This is the front end of a 200 W servo motor, 60,000 a year. Distances run rearward from the mounting face; angles run anticlockwise from the right-hand horizontal, seen from behind.

- Machine: 60 mm square, 50 h7 pilot 3 mm forward, four M5 bolts on a 70 mm circle, from behind.
- Bearing 15 × 32 × 9 (−0.12) from 0: 355 N radial, 143 N axial with preload. A 1 mm snap ring, 22 mm across, turns ahead of it on the 15 mm shaft.
- Keeper plate at 9: diameter 50.2, three M2.5 screws on a 39 mm circle at 30°, 150° and 270°; 3.8 mm nose 24.4 below the axis.
- Stator body: 56.2 mm bore from 9.1 to 11.9; core steel bared at 16.8 between diameters 53.1 and 55.7. On a 62 mm circle: tapered 3.1 mm peg, 2 long, at 31.5°; four M3 screws from 58.5°, every 90°.

Up to 26 W leaves this way. The body joint is IP55.

The part must centre three things on one axis and carry heat. Die-cast A380 suits the volume and conducts well; the pilot, bearing seat and spigot are then turned.

A 56.15 mm spigot centres the body. It continues as a ring, 53.3 to 55.5 mm, up to the core at 16.8, where about 150 mm² of face takes the heat. The plate ends at 9, 0.1 short of the resin, so the M3 screws pull the ring onto steel. A groove 0.8 deep and 1.3 wide takes a 1 mm O-ring.

The bearing stands against a shoulder. Ahead of it, a 26 mm recess 1.5 deep clears the snap ring. Inside diameter 44 the rear face lies 0.15 lower, so the keeper still clamps a bearing that is 0.12 narrow.

The ears are 7 mm thick, with scallops behind for the bolt heads. Cored pockets lighten the casting between the keeper's screw bosses, and one corner pocket takes the peg. Outer walls lean 1.5°, pockets 3.5°.

CAD program (FreeCAD, mm):

```python
"""Front flange."""

import math
import FreeCAD as App
import Part
from FreeCAD import Vector

FRAME = 60
BOLT_CIRCLE, BOLT_HOLE = 70, 5.8  # 60 mm servo flange, four M5 bolts
PILOT_D, PILOT_H, PILOT_ROOT_R = 49.99, 3, 0.4  # 50 h7
FLANGE_T, FLANGE_R, EAR_ROOT_R = 7, 4, 0.5
BODY_AT = 9
BRACKET_AT = 48.5
SCALLOP = 19.6
SCALLOP_R = 5.3
TIE_CIRCLE = 62
TIE_ANGLE = 31.5
TIE_SINK = 3.8
M25 = 2.5
M3 = 3
CAST_DRAFT, CORE_DRAFT, MOULD_DRAFT = 1.5, 3.5, 0.5  # the cast walls, the cored pockets and the moulded walls lean by these
LEAD_IN = 0.3
FRONT_BEARING = (15, 32, 9)
SHAFT_OPENING, OPENING_EDGE = 15.7, 0.9
CLIP_ROOM_D, CLIP_ROOM_H = 26, 1.5
FLANGE_HUB_D, FLANGE_POCKET_H, FLANGE_BOSS_D, POCKET_R, POCKET_FLOOR_R = 39, 6.8, 5.2, 1.5, 0.6
KEEPER_CIRCLE = 39
KEEPER_ANGLES, KEEPER_THREAD_H, KEEPER_DRILL_H = (30, 150, 270), 6, 7.5
KEEPER_NOSE = (0, -24.4)
KEEPER_NOTCH_D = 4
KEEPER_HEEL_D, KEEPER_DRAW = 44, 0.15  # inside the heel the face lies lower than the narrowest bearing
SPIGOT_D, SPIGOT_ID, SPIGOT_H, SPIGOT_PLAY = 56.2, 50.4, 2.7, 0.05
HEAT_RING_D = 55.5
HEAT_RING_ID = 53.3
HEAT_RING_EDGE = 0.2
CORNER_CORE_D = 3.4
ORING_DEPTH = 0.8
FRONT_GROOVE_AT = 9.2
FRONT_GROOVE_W = 1.3
STACK_AT = 16.8
BODY_L = BRACKET_AT - BODY_AT
SPIGOT_END = BODY_AT + SPIGOT_H
TIE_ANGLES = [90 - TIE_ANGLE + 90 * k for k in range(4)]
COVER_ANGLES = [TIE_ANGLE + 90 * k for k in range(4)]
ORIGIN, Z_AXIS = Vector(0, 0, 0), Vector(0, 0, 1)


def polar(radius, angle):
    return radius * math.cos(math.radians(angle)), radius * math.sin(math.radians(angle))


def on_circle(diameter, angles):
    return [polar(diameter / 2, a) for a in angles]


def lean(depth, draft):
    return depth * math.tan(math.radians(draft))


BOLT_SPOTS = on_circle(BOLT_CIRCLE, (45, 135, 225, 315))
TIE_SPOTS, COVER_SPOTS = on_circle(TIE_CIRCLE, TIE_ANGLES), on_circle(TIE_CIRCLE, COVER_ANGLES)
KEEPER_SPOTS = on_circle(KEEPER_CIRCLE, KEEPER_ANGLES)


def rounded(corners):
    """The edges of a closed outline through (point, radius) corners."""
    count = len(corners)
    bends = []
    for i, (p, radius) in enumerate(corners):
        if not radius:
            bends.append([p])
            continue
        back = (corners[i - 1][0] - p).normalize()
        ahead = (corners[(i + 1) % count][0] - p).normalize()
        half = back.getAngle(ahead) / 2
        middle = (back + ahead).normalize()
        reach = radius / math.tan(half)
        bends.append([p + back * reach, p + middle * (radius / math.sin(half) - radius), p + ahead * reach])
    edges = []
    for i, bend in enumerate(bends):
        if len(bend) == 3:
            edges.append(Part.Arc(*bend).toShape())
        edges.append(Part.makeLine(bend[-1], bends[(i + 1) % count][0]))
    return edges


def box_outline(x0, x1, y0, y1, radius, z):
    return rounded([(Vector(x, y, z), radius) for x, y in ((x0, y0), (x1, y0), (x1, y1), (x0, y1))])


def drafted(first, last):
    """A solid with leaning walls between two outlines that have matching edges."""
    faces = [Part.Face(Part.Wire(first)), Part.Face(Part.Wire(last))]
    for a, b in zip(first, last):
        a0, a1 = a.valueAt(a.FirstParameter), a.valueAt(a.LastParameter)
        b0, b1 = b.valueAt(b.FirstParameter), b.valueAt(b.LastParameter)
        if isinstance(a.Curve, Part.Circle):
            angle = math.degrees(a.LastParameter - a.FirstParameter)
            faces.append(Part.makeLine(a0, b0).revolve(a.Curve.Center, a.Curve.Axis, angle))
        else:
            faces.append(Part.Face(Part.makePolygon([a0, a1, b1, b0, a0])))
    shell = Part.makeShell(faces)
    shell.sewShape()
    return Part.makeSolid(shell)


def turned(profile):
    """A solid of revolution through (diameter, z) corners; a third size rounds a corner."""
    section = rounded([(Vector(d / 2, 0, z), sum(radius)) for d, z, *radius in profile])
    return Part.Face(Part.Wire(section)).revolve(ORIGIN, Z_AXIS, 360)


def tapped_hole(size, tap_drill, thread, drilled, sink):
    """A blind, countersunk thread that goes down from z = 0."""
    point = lean(tap_drill / 2, 20)
    return turned([(0, 0), (sink, 0), (size, (size - sink) / 2), (size, -thread), (tap_drill, -thread), (tap_drill, -drilled), (0, -drilled - point)])


def ring_pocket(inset, z):
    """The outline of the cored pocket between the first two screw bosses, which lie evenly about the y axis."""
    inner, outer = FLANGE_HUB_D / 2 + inset, (SPIGOT_ID - 1) / 2 - inset
    radius = POCKET_R - inset
    offset = FLANGE_BOSS_D / 2 + POCKET_R
    along = Vector(*polar(1, KEEPER_ANGLES[0]), 0)
    across = Vector(*polar(1, KEEPER_ANGLES[0] + 90), 0)

    def corner(reach, side):
        centre = along * math.sqrt(reach ** 2 - offset ** 2) + across * offset
        wall = centre * (side / reach)
        middle = (wall - across).normalize()
        return [centre + d * radius + Vector(0, 0, z) for d in (across * -1, middle, wall)]

    def flipped(points):
        return [Vector(-p.x, p.y, p.z) for p in points]

    o, i = corner(outer - radius, 1), corner(inner + radius, -1)
    fo, fi = flipped(o), flipped(i)
    return [
        Part.Arc(o[0], o[1], o[2]).toShape(),
        Part.Arc(o[2], Vector(0, outer, z), fo[2]).toShape(),
        Part.Arc(fo[2], fo[1], fo[0]).toShape(),
        Part.makeLine(fo[0], fi[0]),
        Part.Arc(fi[0], fi[1], fi[2]).toShape(),
        Part.Arc(fi[2], Vector(0, inner, z), i[2]).toShape(),
        Part.Arc(i[2], i[1], i[0]).toShape(),
        Part.makeLine(i[0], o[0]),
    ]


def flange_plate():
    """The flange's cast outside: four ears, and a step with the body's scallops."""
    half, d = FRAME / 2, lean(BODY_AT, CAST_DRAFT)
    plate = drafted(box_outline(-half, half, -half, half, FLANGE_R, 0),
                    box_outline(-half + d, half - d, -half + d, half - d, FLANGE_R - d, BODY_AT))
    wall = SCALLOP - lean(BODY_L, MOULD_DRAFT)
    d = lean(SPIGOT_END - FLANGE_T, CAST_DRAFT)
    scallop = drafted(box_outline(wall, FRAME, wall, FRAME, SCALLOP_R, FLANGE_T),
                      box_outline(wall - d, FRAME + d, wall - d, FRAME + d, SCALLOP_R + d, SPIGOT_END))
    scallop = scallop.makeFillet(EAR_ROOT_R, [e for e in scallop.Edges if e.CenterOfMass.z < FLANGE_T + 0.01])
    return plate.cut([scallop.rotated(ORIGIN, Z_AXIS, 90 * k) for k in range(4)])


def flange_pockets():
    """A ring of pockets round the bearing's hub, and one in each corner; the first of these takes the body's peg."""
    mouth, floor = BODY_AT + 0.5, BODY_AT - FLANGE_POCKET_H
    d = lean(mouth - floor, CORE_DRAFT)

    def round_floor(pocket):
        return pocket.makeFillet(POCKET_FLOOR_R, [e for e in pocket.Edges if e.CenterOfMass.z < floor + 0.01])

    pocket = round_floor(drafted(ring_pocket(d, floor), ring_pocket(0, mouth)))
    ring = [pocket.rotated(ORIGIN, Z_AXIS, a - KEEPER_ANGLES[0]) for a in KEEPER_ANGLES]
    core_r = CORNER_CORE_D / 2
    corners = [round_floor(Part.makeCone(core_r - d, core_r, mouth - floor, Vector(x, y, floor))) for x, y in COVER_SPOTS]
    return ring + corners


def spigot_outside():
    """(diameter, z) from the heat ring's face down to the joint face."""
    spigot_d, e = SPIGOT_D - SPIGOT_PLAY, HEAT_RING_EDGE
    return [(HEAT_RING_D - 2 * e, STACK_AT), (HEAT_RING_D, STACK_AT - e), (HEAT_RING_D, SPIGOT_END), (spigot_d, SPIGOT_END - LEAD_IN), (spigot_d, BODY_AT)]


def spigot_inside():
    """(diameter, z) from the heat ring's face down to the keeper's seat."""
    c = LEAD_IN
    return [(HEAT_RING_ID, STACK_AT), (HEAT_RING_ID, SPIGOT_END + c), (HEAT_RING_ID - 2 * c, SPIGOT_END), (SPIGOT_ID + 2 * c, SPIGOT_END), (SPIGOT_ID, SPIGOT_END - c), (SPIGOT_ID, BODY_AT)]


def tube(outside, bore, length):
    return turned([(bore, 0), (outside, 0), (outside, length), (bore, length)])


bearing_d, mouth, root = FRONT_BEARING[1], BODY_AT - KEEPER_DRAW, PILOT_D + 4 * PILOT_ROOT_R
flange = flange_plate()
pilot = turned([(0, 1), (root, 1), (root, 0), (PILOT_D, 0, PILOT_ROOT_R), (PILOT_D, LEAD_IN - PILOT_H), (PILOT_D - 2 * LEAD_IN, -PILOT_H), (0, -PILOT_H)])
flange = flange.fuse(pilot).removeSplitter()
# the spigot centres the body and goes on as a ring that bears on the core, with heat paste, and leads its heat to the mounting face
flange = flange.fuse(turned([*spigot_outside(), *reversed(spigot_inside())])).removeSplitter()
flange = flange.cut(tube(SPIGOT_D, SPIGOT_D - 2 * ORING_DEPTH, FRONT_GROOVE_W).translated(Vector(0, 0, FRONT_GROOVE_AT)))
# the shaft's opening; behind it the snap ring's room and the bearing seat
flange = flange.cut(turned([(0, -PILOT_H), (SHAFT_OPENING + 2 * OPENING_EDGE, -PILOT_H), (SHAFT_OPENING, OPENING_EDGE - PILOT_H), (SHAFT_OPENING, -CLIP_ROOM_H), (CLIP_ROOM_D, -CLIP_ROOM_H),
                            (CLIP_ROOM_D, 0), (bearing_d, 0), (bearing_d, mouth - LEAD_IN), (bearing_d + 2 * LEAD_IN, mouth), (KEEPER_HEEL_D - 2 * KEEPER_DRAW, mouth),
                            (KEEPER_HEEL_D, BODY_AT), (0, BODY_AT)]))
flange = flange.cut(flange_pockets())
flange = flange.cut([Part.makeCylinder(BOLT_HOLE / 2, FLANGE_T, Vector(x, y, 0)) for x, y in BOLT_SPOTS])
tie_thread = turned([(0, 0), (TIE_SINK, 0), (M3, (TIE_SINK - M3) / 2), (M3, BODY_AT), (0, BODY_AT)])
flange = flange.cut([tie_thread.translated(Vector(x, y, 0)) for x, y in TIE_SPOTS])
keeper_hole = tapped_hole(M25, 2.05, KEEPER_THREAD_H, KEEPER_DRILL_H, M25 + 2 * LEAD_IN)
flange = flange.cut([keeper_hole.translated(Vector(x, y, BODY_AT)) for x, y in KEEPER_SPOTS])
flange = flange.cut(Part.makeCylinder(KEEPER_NOTCH_D / 2, STACK_AT - BODY_AT, Vector(*KEEPER_NOSE, BODY_AT)))

result = flange.removeSplitter()
Part.show(result)
```
